Inside a sealed surgical handpiece, one part joins two tie rods to the rear cap and carries the circuit board. Measure from the body's axis and plane R, where the rear cap bears on this part.

- Rods: 4.5 mm across, 8.3 mm to each side, 11 mm below the axis, ending 2 mm ahead of R. M2.5 screws pass through into them and clamp with up to 930 N each.
- Board: 39 × 20 × 1 mm, underside 5 mm below the axis, with M2 screws 6 mm ahead of R on the centre line, and 37.3 mm ahead at 7 mm to each side.
- Its solder tails hang down from 10.8 to 31 mm ahead of R, up to 7.6 mm from the centre. Keep metal 1 mm away.
- Four leads, 11.4 mm wide side by side, run rearward below the rods and climb behind R, in the cap. One of them, 3.1 mm thick and 4.05 mm to one side, runs highest and is already bending up at R, where its top is 14.1 mm below the axis.
- A motor's top lies 9.65 mm below the axis and ends 6.3 mm ahead of R.
- The shell is 23 mm wide inside.
- Quantity: 600 a year, through steam cycles.

The clamp force and the board need different things: short solid blocks at the rods, and a light deck forward of them. Both come from one milled piece of aluminium 6061-T6, so the board's place follows from the rods.

Each block is 5.8 mm long and has a socket 3.8 mm deep for its rod. The 2 mm web left behind it is squeezed between rod end and cap. With the rod's chamfers the contact is about 5.8 mm², so 930 N gives 160 MPa, below the alloy's yield of about 276.

The deck is 1.6 mm thick, with its underside 8.6 mm below the axis, 1 mm over the motor. A window of 25.5 × 18.6 mm keeps metal off the solder tails and leaves side strips 2 mm wide. Three bosses, 2 mm high, lift the board and give its M2 threads 3.6 mm of depth. The blocks reach 14.2 mm below the axis and stand 10.4 mm apart, and the top of the highest lead rises just into this gap. That lead reaches 5.6 mm to the side, past the block's face at 5.2 mm, but its round flank is at least 14.6 mm down there and passes about 0.3 mm clear of the block's lower edge. The other leads pass below the blocks.

The part in FreeCAD (millimetres):

```python
"""Connection cap. The inner cap on the tie rods, whose deck carries the board. Its origin lies on the body's axis in plane R, its rear face; X points rearward and Z up."""

import FreeCAD as App
import Part
from FreeCAD import Vector

SHELL_END = 144
ROD_Y, ROD_Z = 8.3, -11
CAP_HOLE = 2.7
CAP_SPIGOT = 5.7
ROD_D = 4.5
TRAY_X, TRAY_RAILS, TRAY_END, TRAY_WIDTH, TRAY_GAP = 96.5, 132.5, SHELL_END - CAP_SPIGOT, 22.6, 10.4  # clamped between the rods' ends and the cap
TRAY_BOTTOM, DECK_BOTTOM, DECK_TOP, DECK_END, BOSS_D = -14.2, -8.6, -7, 135, 4.6
TRAY_SOCKET, TRAY_CORNER = (3.8, ROD_D + 0.1), 2.2  # for the rods' ends
BOARD_X = 115.5
BOARD_Z = -5
DECK_WINDOW_X, DECK_WINDOW = 117, (25.5, 18.6)  # under the connectors' solder tails, which keep 1 mm from any metal
CLAMP_X = -14.5
CLAMP_Y = 7
BOARD_HOLES, BOARD_SCREW = [(16.8, 0), (CLAMP_X, CLAMP_Y), (CLAMP_X, -CLAMP_Y)], (2, 4)


def block(x0, x1, width, z0, z1):
    """A box between two stations and two heights, centred across Y."""
    return Part.makeBox(x1 - x0, width, z1 - z0, Vector(x0, -width / 2, z0))


def rounded_block(x0, x1, width, z0, z1, radius):
    """A block with its upright edges rounded."""
    box = block(x0, x1, width, z0, z1)
    upright = [e for e in box.Edges if e.BoundBox.ZLength > (z1 - z0) / 2]
    return box.makeFillet(radius, upright)


def deck_window():
    x = DECK_WINDOW_X - TRAY_END
    length, width = DECK_WINDOW
    return rounded_block(x - length / 2, x + length / 2, width, DECK_BOTTOM, DECK_TOP, TRAY_CORNER)


rails = TRAY_END - TRAY_RAILS
deck_end = TRAY_END - DECK_END

tray = block(TRAY_X - TRAY_END, 0, TRAY_WIDTH, DECK_BOTTOM, DECK_TOP)
tray = tray.cut(deck_window())
tray = tray.fuse(block(-rails, 0, TRAY_WIDTH, TRAY_BOTTOM, DECK_BOTTOM)).removeSplitter()

# the deck stops short between the rails, clear of the leads that climb behind it
tray = tray.cut(rounded_block(-deck_end, deck_end, TRAY_GAP, TRAY_BOTTOM, DECK_TOP, TRAY_CORNER))
tray = tray.cut(block(-rails, rails, TRAY_GAP, TRAY_BOTTOM, DECK_BOTTOM))

for x, y in BOARD_HOLES:
    tray = tray.fuse(Part.makeCylinder(BOSS_D / 2, BOARD_Z - DECK_TOP, Vector(BOARD_X + x - TRAY_END, y, DECK_TOP)))
tray = tray.removeSplitter()

for x, y in BOARD_HOLES:
    tray = tray.cut(Part.makeCylinder(BOARD_SCREW[0] / 2, BOARD_Z - DECK_BOTTOM, Vector(BOARD_X + x - TRAY_END, y, DECK_BOTTOM)))

for y in (ROD_Y, -ROD_Y):
    mouth = Vector(-rails, y, ROD_Z)
    tray = tray.cut(Part.makeCylinder(TRAY_SOCKET[1] / 2, TRAY_SOCKET[0], mouth, Vector(1, 0, 0)))
    tray = tray.cut(Part.makeCylinder(CAP_HOLE / 2, rails, mouth, Vector(1, 0, 0)))

result = tray.removeSplitter()
Part.show(result)
```
